Seal a cover plate on the connector room of a robot's cast base. The room holds plugs and must stay dry against splashes and oily dust; there is no pressure. Measured from the middle of the opening, the casting has a flat, unmachined face round a hole 132 wide and 130 high with 10 mm corners, and four M6 threads at (±76, ±73). The cover is 3 mm sheet steel, 170 × 164 with 8 mm corners, and fitters take it off now and then. There are three such openings on each robot, so 180 seals a year.

Oil rules out natural rubber, so the sheet is NBR. It is soft closed-cell sponge, 3 mm thick and squeezed to 1.6. A 3 mm cover can't press solid rubber well enough: a 2 mm sheet squeezed to the same 1.6, which is 20%, pushes back with about 0.8 MPa, or 13.6 N on each mm of the 17 mm band. Over the 152 mm between screws that would bow the cover by 2.4 mm, even with half its width helping, against 0.4 mm of squeeze. Midway the seal would hardly be pressed. Tightened screws would crush the sponge flat at the corners, so an M6 washer, 12 mm across and 1.6 thick, lies round each screw under the cover and stops it. The robot's assembly is asked for these washers, four to a gasket. Squeezed to 1.6, the sponge pushes back with about 0.1 MPa; the cover bows 0.3 mm, and 1.1 of the 1.4 mm of squeeze are left midway. Whether they take up an unmachined face is to be tested.

The outline follows the cover and the window follows the casting's opening. That leaves a band 19 mm wide at the sides and 17 at top and bottom. The four holes are 12, to take the washers round the M6 screws, with 3 mm of sponge left to the outer edges. They lie in the corners, 10.9 mm clear of the window.

At 180 a year a cutting die isn't worth making, so a knife plotter cuts the gaskets from sheet. A laser must not: NBR sponge is often blended with PVC, which gives off hydrogen chloride when burnt. The weak place is midway between screws 152 mm apart, where the cover presses least. A splash test should look there first.

CAD program (FreeCAD, mm):

```python
"""Plate gasket, drawn as cut, about the middle of the opening. The casting's face is z = 0 and the cover's is z = 1.6; the unsqueezed sponge stands 0.7 past both."""

import FreeCAD as App
import Part
from FreeCAD import Vector

WASHER = {6: (12, 1.6, 6.4), 8: (16, 1.6, 8.4), 12: (24, 2.5, 13), 24: (44, 4, 25)}  # outside, thickness, bore
GASKET, SQUEEZED = 3, 1.6  # soft closed-cell NBR sponge under the connector room's covers; a washer round each screw stops the squeeze
MID = (0, 0)


def grid(us, vs, centre=MID):
    return [(centre[0] + u, centre[1] + v) for u in us for v in vs]


PLATE_SIZE = (170, 164)
PLATE_OPENING = (132, 130, 10)
PLATE_SCREWS = grid((-76, 76), (-73, 73))
BOTTOM = (SQUEEZED - GASKET) / 2


def centred(w, h, radius, centre=MID):
    """A block as thick as the gasket, with rounded upright edges."""
    block = Part.makeBox(w, h, GASKET, Vector(centre[0] - w / 2, centre[1] - h / 2, BOTTOM))
    upright = [e for e in block.Edges if e.BoundBox.ZLength > GASKET / 2]
    return block.makeFillet(radius, upright)


rim = centred(*PLATE_SIZE, 8)
opening = centred(*PLATE_OPENING)
screws = PLATE_SCREWS
d = 6

holes = [Part.makeCylinder(WASHER[d][0] / 2, GASKET, Vector(u, v, BOTTOM)) for u, v in screws]
rubber = rim.cut([opening] + holes)

result = rubber
Part.show(result)
```
